Side rollers guide a lifting carriage between two mast rails. The welded mast's width varies, so each roller needs a bush that shifts it sideways by 2 mm either way and then stays put.

- The bush sits in a reamed 25 mm hole through a 19.05 mm plate.
- The roller's stud is 16 mm in diameter and 32.5 long from its shoulder. A 1.5 mm washer lies between shoulder and plate.
- From the other side an 8 mm thin nut clamps stud, plate and bush. It must have its full thread.
- A fitter turns the bush with a spanner from the nut's side.
- Side load on the roller: up to 3 kN.
- Needed: 240 a year.

A bore 2 mm off centre does it: a quarter turn either way from the middle moves the roller 2 mm. I turn the bush from C45 hexagon bar, 31.75 across flats, so the spanner flats come with the stock. The bore is then reamed off centre in a jig.

The stud's length sets the head. After washer, plate and nut, 32.5 − 1.5 − 19.05 − 8 = 3.95 mm is left, so the hexagon is 3.5 high.

The barrel is 24.95 in diameter and 18.5 long, 0.55 mm shorter than the plate is thick. Tightening the nut therefore grips the plate between washer and hexagon, and friction holds the setting.

At its thinnest the wall is 12.5 − 2 − 8 = about 2.5 mm. It is backed all round by the plate, and 3 kN over the 16 mm bore presses with only about 10 MPa.

CAD program (build123d, mm):

```python
"""Eccentric bush."""

from build123d import *

LEAD_IN, SLIP = 1, 0.1  # the barrel is smaller than its hole by half of SLIP
SIDE_STUD = (16, 32.5)
ECCENTRIC_D, ECCENTRIC_THROW, ECCENTRIC_HEX, ECCENTRIC_L = 25, 2, (31.75, 3.5), 18.5


def rod(d, start, end, at=((0, 0),), plane=Plane.XY, mode=Mode.ADD):
    """Round bars or bores square to a plane, from start to end along its normal, in the open part."""
    with Locations(*[plane.location * Pos(u, v, (start + end) / 2) for u, v in at]):
        Cylinder(d / 2, abs(end - start), mode=mode)


def bore(d, start, end, at=((0, 0),), plane=Plane.XY):
    rod(d, start, end, at, plane, Mode.SUBTRACT)


flats, head = ECCENTRIC_HEX
with BuildPart() as bush:  # its hexagon bears on z = 0; the throw is toward +y
    rod(ECCENTRIC_D - SLIP / 2, 0, ECCENTRIC_L)
    chamfer(bush.edges().group_by(Axis.Z)[-1], LEAD_IN / 2)
    with BuildSketch():
        RegularPolygon(flats / 2, 6, major_radius=False)
    extrude(amount=-head)
    bore(SIDE_STUD[0], -head, ECCENTRIC_L, [(0, ECCENTRIC_THROW)])

result = bush.part
```
